- Joins a steel wheel fork to an insulating laminate block that slides up and down in a tube on a rail cart.
- Datum: the upper face of the fork's top plate, on the block's upright axis.
- Top plate: mild steel, 12 mm thick, with a 60.5 mm hole. It can be reached from below before the legs go on.
- Block: 103.4 mm square, standing on the datum. It may be bored from below; above 70 mm it is taken up by a threaded hole.
- The fork must stay square to the block.
- Load: 6.2 kN sideways on the wheel's rim, 292 mm below the datum, and 3.0 kN upward.
- The laminate should stay under 70 MPa.
- 480 a year.

The side force has a long lever: 6.2 x 0.292 = 1.8 kN m at the plate. Steel takes that easily, 85 MPa even on the 60 mm pilot. The laminate decides the size.

Over a length of 60 mm, the moment about its middle is 6.2 x 0.322 = 2.0 kN m. The edge pressure is 6 x 2.0e6 / (70 x 60²) + 1.5 = 49 MPa over the full width, and 4/π times that, 62 MPa, where the round shank presses hardest. A 60 mm diameter would give 73 MPa there, too much. At 70 mm there is still 16 mm of laminate beside it.

It is turned from S355 bar, which welds well. A 60 mm pilot, 6 mm long, centres it in the plate and leaves half the plate's thickness for a weld from below. The 70 mm shoulder bears on the plate.

The shank is set in the block with epoxy. A 10 mm cross hole, 30 mm up, takes a pin that keeps the fork square. It lies at mid-length, where the moment's pressure is nil.

The part in CadQuery (millimetres):

```python
"""Fork shank."""

import cadquery as cq

GUIDE_WAY = 104
SLIDER = GUIDE_WAY - 0.6
SHANK_D = 70
SHANK_L = 60
SHANK_PILOT = (60, 6)
SHANK_PIN, SHANK_PIN_Z = (10, 90), 30  # it keeps the fork square to the slider, and ends 6 inside the laminate


def fork_shank():
    shank = cq.Workplane("XY").circle(SHANK_D / 2).extrude(SHANK_L).faces(">Z").edges().chamfer(1)
    pilot = cq.Workplane("XY").circle(SHANK_PILOT[0] / 2).extrude(-SHANK_PILOT[1]).faces("<Z").edges().chamfer(1)
    return shank.union(pilot)


def shank_pin_hole():
    return (
        cq.Workplane("XZ", origin=(0, 0, SHANK_PIN_Z))
        .circle(SHANK_PIN[0] / 2)
        .extrude(SLIDER / 2, both=True)
    )


result = fork_shank().cut(shank_pin_hole())
```
